Each driven wheel of our sorting robot is sprung, and slides up and down on two upright rods. Please design the rod; we need 4,000 a year.

Heights are from the chassis plate's top face. The rod stands in a seat 10.4 mm wide and 1 mm deep, with a 6.6 mm hole through the 3.5 mm of plate below it. At 94 mm a 4 mm steel plate lies on the rod's top, also with a 6.6 mm hole on the axis. A linear ball bush of 10 mm bore runs between 10 and 65 mm, and moves 5 mm up and down from there. Above it a plastic guide tube of 10.8 mm bore surrounds the rod, and a spring round this tube reaches up to the steel plate. Tube and spring go on after the rod.

The tyre stands outboard and takes side forces in turns, so each bush puts a couple of up to 3.5 N m on its rod. The bushes must be free to line the rods up before these are fixed, and a rod mustn't turn while it is being tightened. The air is dusty.

The balls of the bush run straight on the rod, so it has to be hard and ground. I take 10 mm hardened shafting, and face, chamfer and tap it, in its soft core.

The length is 94 + 1 = 95 mm. Both ends get an M6 thread 16 mm deep, so one screw from below and one from above hold the rod between the two plates. In its 10.4 mm seat the rod can shift by 0.2 mm to each side until the bush has lined it up; then the screws are tightened.

Two flats, 9 mm apart and 8 mm long, take a spanner at the top. They begin 86 mm above the chassis. The bush reaches 70 mm at most, so its balls never meet them. The spring hides the flats later, so the lower screw is tightened first, before tube and spring go on. The upper screw can then turn the rod only the way that tightens it on the lower one.

Even if the whole couple bent the rod where it is bored for a thread, the stress would be 3,500 / 85 = 41 N/mm², which is little for this steel. The 0.5 mm chamfers lead the rod into the bush.

CAD program (build123d, mm):

```python
"""Guide rod. It stands as in the robot: z = 0 is the ground, and the chassis plate's top face is at z = 30."""

from build123d import *

FLOOR_Z = 30
ROD_D = 10
ROD_SINK = 1
ROD_FLATS, ROD_FLATS_L = 9, 8  # for a spanner
PRESSURE_Z = 124
M6_DEEP = 16
ROD_Z = FLOOR_Z - ROD_SINK
UP = (Align.CENTER, Align.CENTER, Align.MIN)
DOWN = (Align.CENTER, Align.CENTER, Align.MAX)

with BuildPart() as rod:
    with Locations((0, 0, ROD_Z)):
        Cylinder(ROD_D / 2, PRESSURE_Z - ROD_Z, align=UP)
    chamfer(rod.edges().filter_by(GeomType.CIRCLE), 0.5)
    with Locations((0, 0, ROD_Z), (0, 0, PRESSURE_Z)):
        Hole(3, M6_DEEP)
    with Locations((0, 0, PRESSURE_Z)):
        with GridLocations(0, ROD_FLATS + 2, 1, 2):
            Box(ROD_D, 2, ROD_FLATS_L, align=DOWN, mode=Mode.SUBTRACT)

result = rod.part
```
